Spray nozzles on a tank cleaning robot screw into a stainless tube of 22 mm diameter and 3.5 mm wall, which carries wash water at 20 bar. Each nozzle has an M10 x 1 shank that reaches 12 mm below its 15 mm shoulder, and is changed when it wears. Design the piece that joins nozzle and tube at a 13 mm hole in the tube. Nine go into each robot, so 540 a year, and they spend their life in sludge.

The tube's own wall would give only three and a half turns of thread, and a stripped thread would cost the whole bar. So the thread gets a body of its own, welded to the tube.

It is turned from 304, which welds well to a stainless tube and doesn't rust. A 12.8 mm spigot, 3.5 long, drops into the hole and centres the piece; its chamfered end finds the hole. The shoulder above is 15 across, the same as the nozzle's, and rests on the crown of the tube, with the weld filling the gap that opens at the sides.

The body stands 10 high. With the spigot that gives 13.5 of thread, so the 12 mm shank ends 1.5 short of the waterway. Water pushes the nozzle out with only 2 × 78.5 = 157 N. The thread is tapped right through. At the sides the weld lies against a spigot wall of only 1.4, and its heat draws the thread in, so an M10 x 1 tap is run through again once the piece is on the tube. Pickling and passivation come after that, as the weld's heat tint would rust in the sludge.

The part in build123d (millimetres):

```python
"""Nozzle socket."""

from build123d import *

BAR_WALL = 3.5
NOZZLE_THREAD = 10
NOZZLE_D = 15
NOZZLE_SOCKET_H, NOZZLE_HOLE = 10, 13


def half_section(points):
    """The outline (r, z) of a turned piece, to be revolved about z."""
    with BuildSketch(Plane.XZ) as section:
        Polygon(*points, align=None)
    return section.sketch


NOZZLE_SOCKET = [(NOZZLE_HOLE / 2 - 0.5, -BAR_WALL), (NOZZLE_HOLE / 2 - 0.1, 0.4 - BAR_WALL), (NOZZLE_HOLE / 2 - 0.1, 0), (NOZZLE_D / 2, 0), (NOZZLE_D / 2, NOZZLE_SOCKET_H)]

with BuildPart() as socket:
    revolve(half_section([*NOZZLE_SOCKET, (NOZZLE_THREAD / 2, NOZZLE_SOCKET_H), (NOZZLE_THREAD / 2, -BAR_WALL)]), axis=Axis.Z)

result = socket.part
```
